The lower cover of a spraying drone's nose shields sealed electronics from sun, drift and knocks, and carries a camera and two connectors; water may enter but must not stay. From a datum on the centreline, at the front face of the frame's front beam and the underside of the electronics deck (mm), the deck's upturned sides stand 177 out with M3 nuts 43 and 100 forward and 13 up; the upper cover's edge lies 18 up at the front (25 within 68 of the centre) and rises, between 113 and 40 forward, to 53 up; and the beam, 270 long, fills 6 down to 54 up, with frame corners outboard of it that reach 8 down and, within the cowl's width, 10 forward. The camera's bracket needs two M3 holes 36 apart, about 76 down and facing forward, and a 7 mm lead hole 12 above their middle; a payload socket (21 mm body, M3 screws 48 apart) and an M16 cable gland face down, level with the beam's face, 34 to one side and 56 to the other. Yearly need: 1,000.

Everything behind it is sealed, so this is a draining cowl without gaskets. It is ASA, 2.2 mm thick and up to 3 on the sloping faces, moulded with its open side up; three 5 mm holes in the floor let water out. One lies near the front, 100 mm from the floor's rear edge; alone, it would leave a pool 5 mm deep at the back of a drone that stands 3° tail-low. So the other two lie in the rear corners, 128 to each side and 12 behind the beam's face, and behind them that slope holds only 0.4 mm.

The upper part is 360 mm wide, to lie against the deck's sides. Below it a narrower chin runs down to a flat floor 143 mm under the datum, where the payload socket and the gland sit. The chin's front slopes and gives the camera bracket a flat seat, in a recess between the cheeks.

The top edge follows the upper cover's stepped line, so the tool has a stepped parting. The rear is cut away round the beam and the frame corners, and those cuts open upward so that the core can leave. The holes in the floor are moulded. Those for the side screws and the camera lie across the tool's pull, so a jig drills them afterwards instead of slides forming them.

The part in build123d (millimetres):

```python
"""Nose shell. The nose points to -y and z runs up from the ground; the brief's datum lies at (0, -305, 756)."""

import math
from build123d import *

ARM_Z = 803
DRAFT, SHUT_OFF = 0.75, 3.5  # of the mouldings, and of their windows' edges
TAPER = math.tan(math.radians(DRAFT))
BEAM_W = 30
BEAM_H = 60
BEAM_Z = 780
BEAM_TOP = BEAM_Z + BEAM_H / 2
CROSS_Y, CROSS_END = 290, 135
CROSS_FACE = CROSS_Y + BEAM_W / 2
ROOT_EDGE = 12
CORNER_Z = (-43, -3)
SHELL_WALL, NOSE_BACK = 2.2, 274
CHEEK_ROWS = [(680, 444, 96, 172, 400), (740, 476, 94, 179.2, 427), (814, 482, 94, 180.2, 429)]
CHIN_ROWS = [(613, 402, 92, 140, 376), (716, 456, 94, 173, 406)]
CHIN_PANEL = [(96, 670), (80, 710)]  # the recess round the camera: half width, height
NOSE_SEAM, SEAM_STEP = [(-560, 774), (-418, 774), (-345, 809), (-200, 809)], [(84, 773), (68, 781)]  # the edge under the upper cover, in y and z; it steps up in the middle of the front: half width, height
CHEEK_SCREWS = [(-405, 769), (-348, 769)]
CAMERA_Z = 680
CAMERA_BOLT_X = 18
CAMERA_LEAD = 12
PAYLOAD_AT, PAYLOAD_BOLT_X, GLAND_AT = (-34, -305), 24, (56, -305)
NOSE_DRAINS, DRAIN_D = [(0, -385), (-128, -293), (128, -293)], 5  # the rear corners' drains empty the floor when the drone stands tail-low
CLEAR = {3: 3.4, 4: 4.5, 5: 5.5, 6: 6.6, 8: 9}
UP, DOWN = (Align.CENTER, Align.CENTER, Align.MIN), (Align.CENTER, Align.CENTER, Align.MAX)
PX = (1, 0, 0)
PZ = (0, 0, 1)
NZ = (0, 0, -1)


def facing(point, way):
    """A place whose z axis points that way."""
    return Location(Plane(point, z_dir=way))


def drill(places, d, depth):
    """Holes that go in against the z axis of each place."""
    with Locations(*places):
        Cylinder(d / 2, depth, align=DOWN, mode=Mode.SUBTRACT)


def post(places, d, height, mode=Mode.ADD):
    with Locations(*places):
        Cylinder(d / 2, height, align=UP, mode=mode)


def block(x, y, z, mode=Mode.ADD):
    """A box between pairs of coordinates."""
    with Locations((sum(x) / 2, sum(y) / 2, sum(z) / 2)):
        Box(abs(x[1] - x[0]), abs(y[1] - y[0]), abs(z[1] - z[0]), mode=mode)


def outline(points, plane=Plane.XY, r=0):
    """A polygon on a plane. A third number in a point is that corner's own radius."""
    turning = sum(a[0] * b[1] - a[1] * b[0] for a, b in zip(points, [*points[1:], points[0]]))
    with BuildSketch(plane) as sketch:
        Polygon(*[p[:2] for p in (points if turning > 0 else points[::-1])], align=None)
        for x, y, radius in [(*p, r)[:3] for p in points]:
            if radius:
                fillet(sketch.vertices().sort_by_distance((x, y))[0], radius)
    return sketch.sketch


def inset(points, by):
    """A convex outline, drawn in on all sides."""
    corners = [Vector(p) for p in points]
    middle = sum(corners, Vector()) / len(corners)
    normals = [(b - a).cross(Vector(PZ)).normalized() for a, b in zip(corners, corners[1:] + corners[:1])]
    normals = [n if n.dot(middle - c) > 0 else -n for n, c in zip(normals, corners)]
    return [tuple(c + (m + n) * by / (1 + m.dot(n)))[:2] for c, m, n in zip(corners, normals[-1:] + normals, normals)]


def skin(rows, r, wall, rises, lean=0):
    """A faceted body through rows of (height, outline), with blended corners. With a wall it is the room inside, whose rows
    rise by these shares of the wall. With a lean its floor and roof close in toward +y."""
    leans = [lean, *[0] * (len(rows) - 2), -lean]
    planes = [Plane(Pos(0, 0, z + rise * wall) * Rot(angle, 0, 0)) for (z, points), rise, angle in zip(rows, rises, leans)]
    return Solid.make_loft([outline(inset(points, wall), plane, max(r - wall, 1)).wire() for (z, points), plane in zip(rows, planes)], ruled=True)


def blended(room, wall, end):
    """The room inside a shell, with its floor (0) or its roof (-1) rounded into the sides by half the wall."""
    return room.fillet(wall / 2, room.faces().sort_by(Axis.Z)[end].edges()) if wall else room


def beyond(line, z):
    """All that lies between a line in y, z and that height."""
    with BuildPart() as part:
        extrude(outline([*line, (line[-1][0], z), (line[0][0], z)], Plane.YZ), 300, both=True)
    return part.part


def about_y(half):
    return half + [(-x, y, *r) for x, y, *r in half[::-1]]


def frame_room(way):
    """What the front beam and its corners take from a cover of the nose. It opens up (1) or down (-1)."""
    with BuildPart() as part:
        for s in (-1, 1):
            plan = [(s * x, -y) for x, y in ((CROSS_END - 1, 250), (220, 250), (220, 326), (CROSS_END - 1, 326))]
            extrude(outline(plan, Plane.XY.offset(ARM_Z + CORNER_Z[way < 0] - way * (ROOT_EDGE + 1))), way * 95, taper=-SHUT_OFF)
        block((-CROSS_END, CROSS_END), (-255, -CROSS_FACE), (BEAM_Z - BEAM_H / 2 - 0.5, BEAM_TOP + 0.5))
    return part.part


def nose_skin(rows, wall, rises, back=NOSE_BACK):
    return skin([(z, about_y([(face, -front), (half, -side), (half, -back - abs(z - BEAM_TOP) * TAPER)])) for z, front, face, half, side in rows], 10, wall, rises)


def nose_body(wall):
    """The cheeks, and the narrower chin that runs up into a recess between them."""
    panel = [(x + wall, z + wall) for x, z in CHIN_PANEL]
    with BuildPart() as part:
        add(blended(nose_skin(CHEEK_ROWS, wall, (1, 0.3, 1)), wall, 0))
        extrude(outline(about_y(panel), Plane.XZ.offset(400)), 100, mode=Mode.SUBTRACT)
        add(blended(nose_skin(CHIN_ROWS, wall, (1, 1), NOSE_BACK + 4), wall, 0))
    return part.part


def side_screws(rows, points):
    """On the outside of a cover, whose side runs straight between these two rows."""
    (z0, x0), (z1, x1) = [(row[0], row[3]) for row in rows]
    return [facing((s * (x0 + (x1 - x0) * (z - z0) / (z1 - z0) + 0.04), y, z), (s, 0, 0)) for s in (-1, 1) for y, z in points]


def cheek_screws():
    return side_screws(CHEEK_ROWS[1:], CHEEK_SCREWS)


def camera_place():
    """On the chin's front face, with z out of it."""
    (z0, y0), (z1, y1) = [row[:2] for row in CHIN_ROWS]
    return Location(Plane((0, -y0 - (y1 - y0) * (CAMERA_Z - z0) / (z1 - z0), CAMERA_Z), x_dir=PX, z_dir=(0, z0 - z1, y0 - y1)))


def camera_bolts(z):
    return [camera_place() * Pos(s * CAMERA_BOLT_X, 0, z) for s in (-1, 1)]


def payload_bolts(z):
    return [facing((PAYLOAD_AT[0] + s * PAYLOAD_BOLT_X, PAYLOAD_AT[1], z), NZ) for s in (-1, 1)]


def seam_step():
    with BuildPart() as part:
        extrude(outline(about_y(SEAM_STEP), Plane.XZ.offset(460)), 100)
    return part.part


def nose_room():
    return [nose_body(SHELL_WALL), beyond(NOSE_SEAM, 950) - seam_step(), frame_room(1)]


def nose_moulding():
    floor = CHIN_ROWS[0][0]
    with BuildPart() as part:
        add(nose_body(0))
        add(nose_room(), mode=Mode.SUBTRACT)
        drill(payload_bolts(floor), CLEAR[3], SHELL_WALL)
        post([(*GLAND_AT, floor)], 16.2, SHELL_WALL, Mode.SUBTRACT)
        post([(*PAYLOAD_AT, floor)], 22, SHELL_WALL, Mode.SUBTRACT)
        post([(x, y, floor) for x, y in NOSE_DRAINS], DRAIN_D, SHELL_WALL, Mode.SUBTRACT)
    return part.part


def nose_holes():
    return [(place, CLEAR[3]) for place in cheek_screws() + camera_bolts(0)] + [(camera_place() * Pos(0, CAMERA_LEAD, 0), 7)]


moulding = nose_moulding()
holes = nose_holes()
wall = 4

with BuildPart() as part:
    add(moulding)
    for place, d in holes:
        drill([place * Pos(0, 0, 0.5)], d, wall + 0.5)

result = part.part
```
